Top half of a survey flying wing's body, 1,000 a year. Stations run aft from the nose, x to the right from the centre line, z from the belly; mm.

- Lower half: seam at z 90, falling ahead of station 256 to z 76; 14 mm pegs, 5 high, at (±172, 390), (±120, 615).
- Wings: 3 mm plywood ribs glued on at x ±200, stations 255 to 686, 46 high; 24 x 8 plugs pass through them at station 505, z 90.
- In the seam: 13, 11 and 8 mm tubes at stations 450, 560, 340. Fingers turn 20 mm screw heads at x ±78 on the last.
- Hatch: 151 x 430, stations 203 to 634, underside z 124; 8 x 3 magnets at (±40, 621). Its 50 x 3 tongue reaches ahead to station 191 at z 124, its 16 mm pull tab aft to 643 at z 150.
- Motor: 42 diameter, axis z 116, stations 706 to 756; 80 x 73 x 6 bulkhead at its rear.
- Pitot fitting: 16 mm head, 8 mm shank, z 91.
- Button plate: 42 x 34 x 3 at (-107, 176), z 72, turned 22°.
- Vent: 36 x 66 from station 664.
- Satellite receiver: 40 x 40 x 12 at (-120, 372), top z 90.

Cooling air enters at the nose. Keep it light.

Lightness and a large curved form point to EPO foam, steam-chest moulded from beads and parted at the glue seam. Rooms open straight up or down with draft, mostly 2°, so only the pitot's bore needs a slide.

The hatch opening has 4° walls, so the hatch can tilt up at the rear and draw its tongue out aft without scraping. It rests on a ledge at z 124, 10 mm wide at the sides and 26 at the rear, where the magnets sit. The bay's roof at z 112 leaves 12 mm of foam under its sides. Hollows beside the screw heads cut through it, up to z 126, to let fingers in.

The back swells into a hump over the motor. Its room is 55 mm wide with a roof at z 144, 7 mm above the can, so air can pass. Tubes, bulkhead and button plate each get part of a seat here and the rest below, so gluing the shells traps them. Peg sockets are 0.2 mm oversize for glue.

The part in CadQuery (millimetres):

```python
"""Upper shell. +x is the right wing, +y is forward (y is minus the station), z is up from the belly."""

import math

import cadquery as cq

DRAFT = 2
GLUE = 0.1  # play of a glued seat
PLY = 3
Z_WING = 90  # chord plane above the belly
JOINT_X = 203
BODY_X, ROOT_X = JOINT_X - PLY, JOINT_X + PLY
ROOT_LE = 256
ROOT_TE = 686
ROOT_THICK = 46
CAMBER = 0.015
EDGE = 4  # thickness of the trailing edge
CHORD = (0, 0.004, 0.018, 0.045, 0.09, 0.15, 0.23, 0.33, 0.45, 0.58, 0.7, 0.81, 0.9, 0.96, 1)
BODY = [(0, 0, 774, 1, 1), (20, 2, 772, 0.99, 1), (40, 9, 765, 0.95, 0.99), (55, 19, 753, 0.89, 0.98), (70, 38, 739, 0.8, 0.95),
        (85, 65, 727, 0.67, 0.88), (100, 99, 716, 0.49, 0.74), (115, 136, 707, 0.3, 0.52), (130, 170, 699, 0.16, 0.3),
        (145, 199, 693, 0.08, 0.15), (160, 220, 689, 0.03, 0.06), (180, 240, 687, 0.005, 0.01), (200, 254.5, ROOT_TE, 0, 0),
        (220, 265, ROOT_TE, 0, 0)]
BODY_CUTS = (11, 22, 33, 43, 53, 63, 74, 85, 97, 110, 123, 137, 152, 167, 183, 200, 218)
DROOP = 14  # of the nose
KEEL = [(0, -DROOP, -DROOP), (0.004, -2, -25), (0.018, 13, -38), (0.045, 28, -51), (0.09, 43, -65), (0.15, 57, -77), (0.23, 69, -86),
        (0.33, 76, -89.6), (0.45, 78, -89.6), (0.58, 75, -87), (0.7, 66, -78), (0.81, 50, -60), (0.9, 31, -37), (0.96, 15, -18), (1, 4, -4)]
HUMP = [(0, 1), (15, 0.975), (30, 0.88), (42, 0.7), (52, 0.42), (64, 0.18), (80, 0.05), (105, 0), (220, 0)]
HUMP_RISE = [(0, 0, 0), (0.58, 0, 0), (0.7, 3, 0), (0.81, 13, 0), (0.9, 35, -4), (0.96, 55, -11), (1, 65, -16)]
BAY = [(40, 60), (76, 150), (96, 250), (96, 525), (70, 585)]
ROOF = 112
SIDE_BAY = [(144, 305), (144, 432)]
SIDE_ROOF = 105
DUCT_X = 26
DUCT = (570, 790)
DUCT_RAMP = (632, 690)
TUNNEL_ROOF, MOTOR_ROOM, MOTOR_ROOM_X, MOTOR_ROOF = 128, 666, 27.5, 144
KEYS, KEY_D, KEY_H = [(172, 390), (120, 615)], 14, 5
INLET, INLET_FLOOR, INLET_ROOF = [(82, 40), (46, 6), (20, 72), (42, 90)], 72, 92  # one on each side of the nose
HATCH = [(76, 203), (76, 634)]
HATCH_R = 40
HATCH_DRAFT = 4
LEDGE, THROAT = 124, [(66, 212), (66, 608)]
NOSE_ROOM = [(32, 102), (54, 150), (54, 235)]
MAGNETS, MAGNET_D, MAGNET_H = [(-40, 621), (40, 621)], 8, 3
DIMPLE_W = 26
DIMPLE = (615, 659)
DIMPLE_FLOOR = 134
VENT = [(10, 664), (10, 676), (18, 676), (18, 730)]
VENT_Z = 149
VENT_THROAT = [(7, 668), (7, 680), (14, 680), (14, 726)]
PROBE_Z = 91
PROBE_SEAT = 11
PROBE_HEAD = 16
PROBE_SHANK = 8
JOINERS = [(450, 12, 10), (560, 10, 8)]
SLEEVE_WALL = 0.5
LOCK_AT = 340
LOCK_SLEEVE = (8, 6, 121)
LOCK_WASHER = (15, 5.3, 1.2)  # ISO 7093: it lies between the 8 mm tube's end and the rib at x 200
FINGER_BAY = (94, 35)
PLUG_AT = 505
PLUG_W = 24
PLUG_H = 8
MOTOR_AT, MOTOR_Z = 756, 116
BULKHEAD, BULKHEAD_T = [(40, -42), (40, -10), (30, 31)], 6
BUTTON_AT = (-107, 176)
BUTTON_Z = 72
BUTTON_TURN = 22
BUTTON_PLATE = (42, 34)  # it stands in a slot of both shells, and is pressed against the foam


def at(x, station, z=Z_WING):
    return cq.Vector(x, -station, z)


def whole(half):
    """A symmetric outline from its right half."""
    return [*half, *((-x, s) for x, s in half[::-1])]


def along(rows, x):
    """The rows' values at x, on smooth curves that never overshoot them."""
    k = min(max(sum(r[0] <= x for r in rows) - 1, 0), len(rows) - 2)
    step, out = rows[k + 1][0] - rows[k][0], []
    t = (x - rows[k][0]) / step
    for c in range(1, len(rows[0])):
        rate = [(b[c] - a[c]) / (b[0] - a[0]) for a, b in zip(rows, rows[1:])]
        slope = [rate[0], *(2 * p * q / (p + q) if p * q > 0 else 0 for p, q in zip(rate, rate[1:])), rate[-1]]
        out.append((1 - t) ** 2 * ((1 + 2 * t) * rows[k][c] + t * step * slope[k])
                   + t * t * ((3 - 2 * t) * rows[k + 1][c] + (t - 1) * step * slope[k + 1]))
    return out if len(out) > 1 else out[0]


def plan(corners, radius=0, play=0):
    """An outline in plan, with round corners."""
    points = [(x, -s) for x, s in corners]
    turn = sum(a[0] * b[1] - a[1] * b[0] for a, b in zip(points, points[1:] + points[:1]))
    outline = cq.Wire.makePolygon([cq.Vector(x, y, 0) for x, y in (points if turn > 0 else points[::-1])], close=True)
    if radius:
        outline = outline.fillet2D(radius, outline.Vertices())
    if play:
        outline = outline.offset2D(play, "intersection")[0]
    return outline


def pocket(outline, floor, depth, blend=0, draft=DRAFT, place=cq.Plane.XY()):
    """A drafted room that opens upward from its floor, or downward if depth is negative."""
    if draft:
        mouth = outline.offset2D(abs(depth) * math.tan(math.radians(draft)), "intersection")[0]
        solid = cq.Solid.makeLoft([outline, mouth.moved(cq.Location((0, 0, depth)))])
    else:
        solid = cq.Solid.extrudeLinear(outline, [], cq.Vector(0, 0, depth))
    room = cq.Workplane(obj=solid)
    if blend:
        room = room.edges("<Z" if depth > 0 else ">Z").fillet(blend)
    return room.val().moved(cq.Location(place) * cq.Location((0, 0, floor)))


def disc(x, station, d):
    return cq.Wire.makeCircle(d / 2, at(x, station, 0), cq.Vector(0, 0, 1))


def bar(start, end, d):
    return cq.Solid.makeCylinder(d / 2, (end - start).Length, start, end - start)


def half_thickness(t):
    return 5 * (0.2969 * math.sqrt(t) - 0.126 * t - 0.3516 * t ** 2 + 0.2843 * t ** 3 - 0.1036 * t ** 4)


def aerofoil(t, side, chord, thick):
    """Height of the upper (1) or lower (-1) surface at the share t of the chord."""
    middle = CAMBER * 8.7 * t * (1 - t) * (0.85 - t)
    return chord * middle + side * ((thick - 0.3 * EDGE) * half_thickness(t) + EDGE * t / 2)


ROUND_THE_NOSE = [(t, 1) for t in CHORD[::-1]] + [(t, -1) for t in CHORD[1:]]


def body_height(x, t, side):
    nose, _, back, belly = along(BODY, abs(x))
    root = aerofoil(t, side, ROOT_TE - ROOT_LE, ROOT_THICK)
    keel = along([(math.sqrt(r[0]), *r[1:]) for r in KEEL], math.sqrt(t))[side < 0]
    droop = DROOP * (1 - math.sqrt(t)) ** 2
    hump = along(HUMP, abs(x)) * along(HUMP_RISE, t)[side < 0]
    return root + (back if side > 0 else belly) * (keel + droop - root) - droop * max(1 - nose / ROOT_LE, 0) + hump


def section(x):
    nose, tail = along(BODY, abs(x))[:2]
    points = [at(x, nose + t * (tail - nose), Z_WING + body_height(x, t, side)) for t, side in ROUND_THE_NOSE]
    curve = cq.Edge.makeSpline(points, parameters=[1 - side * math.sqrt(t) for t, side in ROUND_THE_NOSE])
    return cq.Wire.assembleEdges([curve, cq.Edge.makeLine(points[-1], points[0])])


def body_skin():
    cuts = sorted((0, *BODY_CUTS, *(-x for x in BODY_CUTS)))
    return cq.Workplane(obj=cq.Solid.makeLoft([section(x) for x in cuts]))


def seam_z(station):
    return Z_WING - DROOP * max(1 - station / ROOT_LE, 0)


def above_seam():
    """All that lies above the glue seam of the two shells, between the wing joints."""
    corners = [*((s, seam_z(s)) for s in (-100, ROOT_LE, 900)), (900, 300), (-100, 300)]
    return cq.Workplane("YZ").polyline([(-s, z) for s, z in corners]).close().extrude(BODY_X, both=True)


DRIVE = cq.Plane(origin=(0, -MOTOR_AT, MOTOR_Z), xDir=(1, 0, 0), normal=(0, -1, 0))
BUTTON_FLAT = cq.Plane(origin=(BUTTON_AT[0], -BUTTON_AT[1], BUTTON_Z),
                       xDir=(-math.cos(math.radians(BUTTON_TURN)), math.sin(math.radians(BUTTON_TURN)), 0),
                       normal=(0, 0, 1))  # x points out of the flank
SLEEVE_D = [d + 2 * SLEEVE_WALL for _, d, _ in JOINERS]


def seam_grooves():
    """Seats that both shells share."""
    return [*(bar(at(-ROOT_X, s), at(ROOT_X, s), d + GLUE) for (s, _, _), d in zip(JOINERS, SLEEVE_D)),
            bar(at(-ROOT_X, LOCK_AT), at(ROOT_X, LOCK_AT), LOCK_SLEEVE[0] + GLUE),
            *(bar(at(side * (BODY_X - LOCK_WASHER[2] - GLUE), LOCK_AT), at(side * ROOT_X, LOCK_AT), LOCK_WASHER[0] + 1) for side in (1, -1)),
            pocket(plan(whole([(x, -y) for x, y in BULKHEAD]), 6, play=GLUE), 0, -BULKHEAD_T, draft=0, place=DRIVE)]


def glue_keys(play=0):
    return [pocket(disc(side * x, s, KEY_D + play), Z_WING + KEY_H + play, -2 * KEY_H, draft=5) for x, s in KEYS for side in (1, -1)]


def plug_way():
    return pocket(plan(whole([(ROOT_X, PLUG_AT - PLUG_W / 2 - 1), (ROOT_X, PLUG_AT + PLUG_W / 2 + 1)])), Z_WING + PLUG_H / 2 + 1, -15)


def inlets(floor, depth):
    return [pocket(plan([(side * x, s) for x, s in INLET], 3), floor, depth) for side in (1, -1)]


def button_slot():
    """For the button's plate, opening downward."""
    wide, high = (v + 2 * GLUE for v in BUTTON_PLATE)
    inner, outer = -PLY - GLUE, GLUE
    corners = [(inner, -wide / 2), (outer, -wide / 2), (outer, wide / 2), (inner, wide / 2)]
    return pocket(plan(corners), high / 2, -high, draft=0.5, place=BUTTON_FLAT)


def probe_bore():
    seat = cq.Workplane("XZ", origin=(0, -PROBE_SEAT, PROBE_Z))
    head = seat.circle((PROBE_HEAD + GLUE) / 2).extrude(-60)
    shank = seat.circle((PROBE_SHANK + GLUE) / 2).extrude(BAY[0][1])
    return head.union(shank)


def upper_shell_rooms():
    deep = INLET_FLOOR - 6
    above = [pocket(plan(whole(HATCH), HATCH_R), LEDGE, 60, draft=HATCH_DRAFT),
             pocket(plan(whole([(DIMPLE_W / 2, s) for s in DIMPLE]), 12), DIMPLE_FLOOR, 30, blend=5),
             *(pocket(disc(x, s, MAGNET_D + GLUE), LEDGE - MAGNET_H, 10, draft=0) for x, s in MAGNETS),
             pocket(plan(whole(VENT), 2, play=2 * GLUE), VENT_Z, 30)]
    below = [pocket(plan(whole(BAY), 20), ROOF, deep - ROOF, blend=8),
             pocket(plan(whole(THROAT), 30), LEDGE + 1, deep - LEDGE),
             pocket(plan(whole(NOSE_ROOM), 15), LEDGE + PLY + 2 * GLUE, deep - LEDGE),
             pocket(plan(whole(SIDE_BAY), 10), SIDE_ROOF, deep - SIDE_ROOF, blend=3),
             pocket(plan(whole([(FINGER_BAY[0], LOCK_AT + way * FINGER_BAY[1]) for way in (-1, 1)]), 10), LEDGE + 2, deep - LEDGE),
             pocket(plan(whole([(DUCT_X, DUCT[0]), (DUCT_X, DUCT_RAMP[1])]), 8), TUNNEL_ROOF, deep - TUNNEL_ROOF, blend=3),
             pocket(plan(whole([(MOTOR_ROOM_X, MOTOR_ROOM), (MOTOR_ROOM_X, DUCT[1])]), 6), MOTOR_ROOF, deep - MOTOR_ROOF, blend=4),
             pocket(plan(whole(VENT_THROAT), 2), VENT_Z + 1, -20),
             *inlets(INLET_ROOF, deep - INLET_ROOF),
             button_slot(), plug_way(), *seam_grooves(), *glue_keys(2 * GLUE)]
    return above, below


shell = body_skin().intersect(above_seam())
for rooms in upper_shell_rooms():
    shell = shell.cut(cq.Workplane().newObject(rooms))

result = shell.cut(probe_bore())
```
